- On a disc launcher, a flat clamp bar lies across the front of a 10 mm thick frame, and two sheet-metal tabs lie level with its back: the lower one overlaps the frame, the upper one begins 6.4 mm above it. Two M6 bolts join bar and tabs, one below the frame and one above.
- This part fills the space round each bolt, so that tightening doesn't bend the bar or the tab.
- From the lower bolt's axis, the frame's edge is 6 mm away; from the upper bolt's, 20.4 mm. Both bolts take the same part.
- Faces to keep apart: 10 mm, parallel.
- Bolt tension: about 5 kN. Vibration from wheels at up to 7,100 rpm, so the joint must not settle.
- Two per robot, and one robot a year.

The bolt's tension needs a solid path between bar and tab, as long as the frame is thick. That makes this a 10 mm long sleeve, turned from 6061-T6 bar, drilled, parted off and faced so that its ends are parallel.

The frame's edge limits the radius to 6 mm. I take 11 mm outside diameter, which leaves 0.5 mm clear. The bore is 6.6 mm, the normal clearance for M6.

After the 0.3 mm edge chamfers, each end has a ring from 6.6 to 10.4 mm, about 51 mm². At 5 kN that is 99 MPa, well below the alloy's 275 MPa yield, so the sleeve does not shorten and the bolt keeps its tension. A plastic spacer of this size would creep under that pressure and let the joint go slack.

CAD program (CadQuery, mm):

```python
"""Clamp spacer."""

import cadquery as cq

PLATE = 10
SLEEVE_EDGE = 0.3
CLAMP_SPACER_D = 11
CLEARANCE = {3: 3.4, 4: 4.5, 5: 5.5, 6: 6.6, 8: 9}
outside = CLAMP_SPACER_D
bore = CLEARANCE[6]
length = PLATE
edge = SLEEVE_EDGE

result = (
    cq.Workplane("XY")
    .circle(outside / 2)
    .extrude(length)
    .edges("%CIRCLE")
    .chamfer(edge)
    .faces(">Z")
    .workplane()
    .hole(bore)
)
```
